A silver band round a toy robot's face ends at the head's side seam, and this trim piece carries it on round the back of the right ear. From the head's centre, the red shell under it is an ellipsoid with half axes of 30 mm sideways, 27.2 fore and aft and 25.2 upright; the band's end runs from 17 mm below to 13 mm above centre where it is 20 mm out, narrowing to 14.2 below and 9.6 above at 33 mm out, and its face follows half axes of 32.1, 28.5 and 27.4 mm centred 0.9 mm lower. An ear pod already stands there, 1 mm below centre, with a 14.6 mm neck and a 20.2 mm brim whose underside is 30.4 mm out, so the piece has to go on from behind; small fingers will pick at it, and 100,000 are needed a year.

Since the pod is in place first, the cover is open toward the seam: a half-round notch of 7.55 mm radius slides round the neck, and the plate passes under the brim with 0.15 mm to spare for paint and glue. The brim then holds it down round the neck. A fingernail can still start at the back edge, some 3 mm behind the brim, and there the pegs and the cement must hold it.

It is moulded in ABS and sprayed silver before assembly, so the red shell needs no masking. ABS also bonds to the ABS shell with solvent cement. The inner face follows the shell with a 0.05 mm gap for the bond, and the outer face and front edge continue the band. The lower back corner decides where the outline starts. The shell has already curved away to 19.1 mm there, so with a start 20 mm out the last 1.5 mm or so of the corner would stand up to 0.5 mm off the shell, and a fingernail could catch it. The outline therefore starts 18 mm out, with the same bevels carried on inward, and the corner too comes down to the shell.

Behind the ear the outline closes in a bevelled curve that reaches about 15 mm back from the seam. Two 1.4 mm pegs point straight forward, along the direction of fitting, and enter the shell by 2.6 mm. They place the cover while the cement sets, and two of them stop it from turning.

The part in build123d (millimetres):

```python
"""Ear cover right."""

import math
from functools import cache
from build123d import *

PIN_DRAFT = 0.6
PLAY, BOND = 0.1, 0.05  # a side, between loose and between bonded pieces
FAR = 32  # reaches through any shell
HEAD = (30, 27.2, 25.2)  # half axes
BAND, BAND_Z = (32.1, 28.5, 27.4), -0.9  # half axes and centre of its outer face
EAR_PLATE_X = (20, 33)  # the ear plates' outlines (depth, height) at these two widths
EAR_PLATE_START = 18  # under the head's skin, which is only 19.1 out at the lower back corner
EAR_COVER = ([(0, 13), (6, 11.5), (12, 5), (14.5, -5), (14.8, -11.5), (10.5, -16.8), (0, -17)],
             [(0, 9.6), (5, 8.4), (11, 4), (14.2, -4.8), (14.4, -11.2), (10, -15.4), (0, -14.2)])
COVER_PEGS, COVER_PEG_D, COVER_PEG_L = [(24.3, -9), (26.6, -4)], 1.4, 2.6
EAR_Z = -1
POD_NECK = 7.3
POD_END = 25.2
POD_SEAT = 30.4
POD_PLAY = 0.2


def slope(degrees):
    return math.tan(math.radians(degrees))


def at_depth(depth):
    return Plane.XZ.offset(depth)


def post(plane, at, d, length, draft=PIN_DRAFT):
    """A boss or core pin that starts d across on the plane, and widens along its normal (or against it, if length is negative)."""
    base = Plane(plane.from_local_coords(at), z_dir=plane.z_dir * math.copysign(1, length))
    if not draft:
        return Solid.make_cylinder(d / 2, abs(length), base)
    return Solid.make_cone(d / 2, d / 2 + abs(length) * slope(draft), abs(length), base)


def turned(rows, plane=Plane.YZ):
    """A solid of revolution about the plane's normal, from rows of (length, radius)."""
    rows = [(rows[0][0], 0)] * bool(rows[0][1]) + list(rows) + [(rows[-1][0], 0)] * bool(rows[-1][1])
    return Solid.revolve(Face(Wire.make_polygon([plane.from_local_coords((r, 0, h)) for h, r in rows])), 360, Axis(plane.origin, plane.z_dir))


def oval(radii, inset=0.0, start=(0, 1, 0), axis=(1, 0, 0)):
    """An ellipsoid, or the one that lies inset under it, with a small flat at each end of the axis."""
    long, first, second = (abs(Vector(radii).dot(way)) - inset for way in (Vector(axis), Vector(start), Vector(axis).cross(Vector(start))))
    angles = [math.radians(a) for a in range(-80, 81, 10)]
    return spindle([(long * math.sin(a), first * math.cos(a), second * math.cos(a)) for a in angles], start, axis)


def spindle(rows, start, axis=(0, 0, 1), ruled=False):
    """A smooth solid through elliptic sections, from rows of (length, half axis toward start, half axis across)."""
    axis, start = Vector(axis), Vector(start)
    turns = [k * math.pi / 8 for k in range(16)]
    rings = [[axis * h + start * a * math.cos(t) + axis.cross(start) * b * math.sin(t) for t in turns] for h, a, b in rows]
    return Solid.make_loft([ring(points) for points in rings], ruled)


def ring(points):
    return Wire([Edge.make_spline(points, periodic=True, parameters=list(range(len(points) + 1)))])


def faceted(*sections):
    """A solid through polygons, with a facet between each two edges."""
    sections = [[Vector(p) for p in s] for s in sections]
    faces = [Face(Wire.make_polygon(s)) for s in (sections[0], sections[-1])]
    for near, far in zip(sections, sections[1:]):
        for k in range(len(near)):
            a, b, c, d = near[k - 1], near[k], far[k], far[k - 1]
            flat = abs((b - a).cross(d - a).normalized().dot(c - a)) < 1e-7
            faces.append(Face(Wire.make_polygon([a, b, c, d])) if flat else Face.make_surface_from_curves(Edge.make_line(a, b), Edge.make_line(d, c)))
    return Solid(Shell(faces)).fix()


def oval_depth(radii, inset, x, z):
    a, b, c = (r - inset for r in radii)
    return b * math.sqrt(1 - (x / a) ** 2 - (z / c) ** 2)


EAR = Plane((0, 0, EAR_Z), x_dir=(0, 1, 0), z_dir=(1, 0, 0))


@cache
def head_skin(inset=0.0):
    return oval(HEAD, inset)


@cache
def band_skin(inset=0.0):
    return Pos(0, 0, BAND_Z) * oval(BAND, inset)


def cover_pegs(d, length):
    """Pegs, or their holes, along the depth: they reach so far in under the head's skin."""
    return [post(at_depth(oval_depth(HEAD, 0, *at) - length), at, d, FAR) for at in COVER_PEGS]


def ear_plate(outlines):
    """A plate through two outlines, with its bevels carried on inward to its start."""
    (near, far), (wide, narrow) = EAR_PLATE_X, outlines
    more = (near - EAR_PLATE_START) / (far - near)
    inner = [(depth + more * (depth - d), z + more * (z - h)) for (depth, z), (d, h) in zip(wide, narrow)]
    return faceted(*[[(x, -depth, z) for depth, z in points] for x, points in ((EAR_PLATE_START, inner), (far, narrow))])


def pod_seat():
    """The hole and the spot face for an ear pod."""
    hole, face = POD_NECK + POD_PLAY + BOND, POD_SEAT - POD_PLAY + BOND
    return turned([(POD_END, hole), (face, hole), (face - PLAY, 11), (40, 11)], EAR)


@cache
def make_ear_cover_right():
    with BuildPart() as cover:
        add(ear_plate(EAR_COVER))
        add(band_skin(), mode=Mode.INTERSECT)
        add(head_skin(-BOND), mode=Mode.SUBTRACT)
        add([peg & head_skin(-0.5) for peg in cover_pegs(COVER_PEG_D, COVER_PEG_L)])
        add(pod_seat(), mode=Mode.SUBTRACT)
    return cover.part


result = make_ear_cover_right()
```
